Shaft of a direct-drive drone motor. Heights are in mm from the motor's mounting face.

- Runs in two sealed 6005 bearings (25 bore, 12 wide), whose lower faces are at 4 and 32.
- Carries the motor bell: a hub with a 25.00 bore, from 44 to 56.
- The magnets drive the bell and the bell drives the blades, so no drive torque passes through the shaft.
- Rotor thrust of up to 207 N pulls the bell away from the mount in one motor position and toward it in the other. The shaft must hold the bell when it is pulled away.
- A fixed tube 19.6 in diameter passes through the shaft's centre in some motors; in others, spray water drains through it.
- Must not touch the mounting face.
- Up to 2,500 rpm, wet with farm chemicals.
- 160,000 a year.

With a fixed 19.6 mm tube inside and 25 mm bearings outside, the shaft has to be a thin sleeve. A 21 mm bore leaves 0.7 mm of air round the tube and a 2 mm wall. That is enough, because only thrust and bearing loads pass through it.

When thrust pulls the bell away, the 29 mm head on top of the hub carries the load into the shaft. A circlip in a 23.9 mm groove just under the lower bearing passes it on. The wall under the groove is still 1.45 mm. Thrust the other way goes from the hub straight onto the upper bearing.

The bearing length is ground to 25.01 mm. The hub's seat is 25.05 mm, so the bell is pressed on with 0.05 mm and the bearings pass more easily. The lower end stops 1 mm above the mounting face.

303 stainless turns freely from hollow bar in one holding, which keeps the seats in line. It is passivated against the wet.

The model, in FreeCAD:

```python
"""Rotor shaft."""

import FreeCAD as App
import Part
from FreeCAD import Vector

BELL_TOP = 56
SHAFT_D = 25
SHAFT_BORE = 21
BEARING_W = 12
BEARING_Z = (4, 32)
JOURNAL_D = SHAFT_D + 0.01


def turned(profile):
    """Revolves a profile of (radius, z)."""
    points = [Vector(x, 0, z) for x, z in profile]
    face = Part.Face(Part.makePolygon(points + points[:1]))
    return face.revolve(Vector(0, 0, 0), Vector(0, 0, 1), 360)


def ring(bore, d, z0, z1):
    return turned([(bore / 2, z0), (d / 2, z0), (d / 2, z1), (bore / 2, z1)])


BASE_TOP = BEARING_Z[1] + BEARING_W
SHAFT_END, SHAFT_HEAD, SHAFT_PRESS, CLIP_GROOVE = 1, (29, BELL_TOP + 2), SHAFT_D + 0.05, (23.9, 1.3)  # groove to DIN 471

r, clip = JOURNAL_D / 2, BEARING_Z[0]
shaft = turned([(SHAFT_BORE / 2, SHAFT_END), (r - 0.4, SHAFT_END), (r, SHAFT_END + 0.4), (r, BASE_TOP), (SHAFT_PRESS / 2, BASE_TOP + 0.5), (SHAFT_PRESS / 2, BELL_TOP),
                (SHAFT_HEAD[0] / 2, BELL_TOP), (SHAFT_HEAD[0] / 2, SHAFT_HEAD[1]), (SHAFT_BORE / 2, SHAFT_HEAD[1])])
shaft = shaft.cut(ring(CLIP_GROOVE[0], 30, clip - CLIP_GROOVE[1], clip))

result = shaft
Part.show(result)
```
